The output shaft of a small servo needs an upper bearing in its plastic cover.
- Seat in the cover: 9.0 mm across and 2.4 mm deep, open from below. Its roof has a 6.3 mm hole for the shaft.
- Shaft: acetal, 5.9 mm across. Its splined end, 5.8 mm across, passes through the bearing first, from below.
- A shoulder on the shaft, 7.0 mm across, turns 0.1 mm below the mouth of the seat. The bearing must not stand out of the seat.
- Load: up to 51 N sideways, swinging through 180 degrees at up to 405 deg/s, greased.
- Surroundings: damp air in a boat's hull.
- The bearing must stay put without adhesive or extra parts.
- Quantity: 100,000 a year.

At 51 N the pressure is 51 / (5.9 × 2.25) = 3.8 MPa at slow speed, so a plain plastic ring is enough and a ball bearing would be wasted money. I mould it in nylon, PA6, because acetal runs better against an unlike plastic than against itself.

The outside is 9.04 mm, a 0.04 mm press in the seat. Between the seat's roof and the shaft's shoulder it has nowhere to go, even if the press relaxes.

The bore is 6.0 mm, which leaves 0.1 mm on the shaft as moulded. That looks generous, but pressing closes the ring, and so does the water that nylon takes up.

A 0.3 mm chamfer on the upper outer edge leads into the seat. One of 0.15 mm at the bottom of the bore guides the spline through.

The part in FreeCAD (millimetres):

```python
"""Bush."""

import FreeCAD as App
import Part
from FreeCAD import Vector

BORE_LEAD = 0.15
BUSH_BORE, BUSH_D, BUSH_L, BUSH_PRESS = 6, 9, 2.4, 0.04  # pressed into the cover
LEAD_IN = 0.3

bush = Part.makeCylinder((BUSH_D + BUSH_PRESS) / 2, BUSH_L)
bush = bush.cut(Part.makeCylinder(BUSH_BORE / 2, BUSH_L))

circles = [e for e in bush.Edges if isinstance(e.Curve, Part.Circle)]
top = [e for e in circles if e.CenterOfMass.z > BUSH_L / 2]
bush = bush.makeChamfer(LEAD_IN, [max(top, key=lambda e: e.Curve.Radius)])  # leads into the cover

circles = [e for e in bush.Edges if isinstance(e.Curve, Part.Circle)]
bottom = [e for e in circles if e.CenterOfMass.z < BUSH_L / 2]
bush = bush.makeChamfer(BORE_LEAD, [min(bottom, key=lambda e: e.Curve.Radius)])  # leads over the spline

result = bush
Part.show(result)
```
